Stacked 100.8 mm long, these sheets form both the magnetic circuit and the outer wall of an eight-pole servo motor that turns at up to 6,000 rpm. From the shaft's axis: the rotor is 78.6 mm in diameter and sends 1.8 mWb a pole across the gap. The neighbouring castings are octagons, 135 mm across flats and 152 mm across chamfers. Four steel tubes of 14 mm run through the stack on a 136 mm circle at 45° and are welded to every sheet from outside. Twenty-four coil sides, each of 48 wires of 1.06 mm, are drawn in from the bore. Each slot has an insulating liner 0.25 mm thick, which reaches in to 41.4 mm from the axis. A motor takes 288 sheets, so 576,000 are needed a year.

Four pole pairs at 6,000 rpm mean 400 Hz, so I keep eddy losses down with 0.35 mm M270-35A. At this number a progressive die pierces holes, slots and bore and then blanks the outline.

The 80 mm bore leaves 0.7 mm round the rotor. Teeth are 5.5 mm wide with parallel sides, so the flux density stays even along them. The slots widen outward to a round bottom at a radius of 56 mm; each has 99 mm², of which 42 mm² is copper. Their 2.4 mm mouths let the wires through.

Holes of 14.1 mm take the tubes, and a 1.5 mm slit opens each to the corner for the weld. Between hole and nearest slot 6.7 mm of iron remains, which carries half a pole's flux at 1.3 T.

The part in build123d (millimetres):

```python
"""Stator lamination."""

import math
from build123d import *

BODY_FLATS = 135
BODY_CORNERS = 152  # across the chamfers
BODY_EDGE = 2
TIE_CIRCLE = 136
SHEET = 0.35
STATOR_BORE = 80
SLOTS = 24
SLOT_PITCH = 360 / SLOTS
TOOTH = 5.5
SLOT_MOUTH = 2.4
SLOT_TOP = 41
SLOT_BOTTOM = 56
TIE_BAR = 14
TIE_HOLE = 14.1
WELD_SLIT = 1.5
LINER_EDGE = SLOT_TOP + 0.4  # it runs up under the teeth's tips


def slope(degrees):
    return math.tan(math.radians(degrees))


def body_corners(inset=0):
    flat = BODY_FLATS / 2 - inset
    half = (BODY_CORNERS / 2 - inset) * math.sqrt(2) - flat
    return [(flat, half), (half, flat), (-half, flat), (-flat, half), (-flat, -half), (-half, -flat), (half, -flat), (flat, -half)]


def body_outline(z=0, inset=0):
    with BuildSketch(Plane.XY.offset(z)) as outline:
        Polygon(*body_corners(inset), align=None)
        fillet(outline.vertices(), BODY_EDGE)
    return outline.sketch


def slot_half_width(x, inset=0):
    """The teeth have parallel sides."""
    return x * slope(SLOT_PITCH / 2) - (TOOTH / 2 + inset) / math.cos(math.radians(SLOT_PITCH / 2))


SLOT_LEAN = math.sin(math.radians(SLOT_PITCH / 2))
SLOT_ROUND = (SLOT_BOTTOM * SLOT_LEAN - TOOTH / 2) / (1 + SLOT_LEAN)  # its bottom is one arc from tooth to tooth


def slot_shoulder(inset=0):
    """Where a slot's side runs into its round bottom."""
    x = SLOT_BOTTOM - SLOT_ROUND - (SLOT_ROUND - inset) * SLOT_LEAN
    return x, slot_half_width(x, inset)


def slot_channel(start, inset=0):
    """One slot along +x, from x = start to its bottom."""
    (x, y), half = slot_shoulder(inset), slot_half_width(start, inset)
    with BuildSketch() as channel:
        with BuildLine():
            Polyline((x, y), (start, half), (start, -half), (x, -y))
            ThreePointArc((x, -y), (SLOT_BOTTOM - inset, 0), (x, y))
        make_face()
    return channel.sketch


def slot_outline():
    with BuildSketch() as slot:
        add(slot_channel(SLOT_TOP))
        fillet(slot.vertices().group_by(Axis.X)[0], LINER_EDGE - SLOT_TOP)
        with Locations((STATOR_BORE / 2, 0)):
            Rectangle(2 * (SLOT_TOP + 1 - STATOR_BORE / 2), SLOT_MOUTH)
    return slot.sketch


with BuildPart() as lamination:
    with BuildSketch():
        add(body_outline())
        Circle(STATOR_BORE / 2, mode=Mode.SUBTRACT)
        slot = slot_outline()
        with PolarLocations(0, SLOTS, SLOT_PITCH / 2):
            add(slot, mode=Mode.SUBTRACT)
        with PolarLocations(TIE_CIRCLE / 2, 4, 45):  # the tie bars are welded in through the slits
            Circle(TIE_HOLE / 2, mode=Mode.SUBTRACT)
            Rectangle(TIE_BAR, WELD_SLIT, align=(Align.MIN, Align.CENTER), mode=Mode.SUBTRACT)
    extrude(amount=SHEET)

result = lamination.part
```
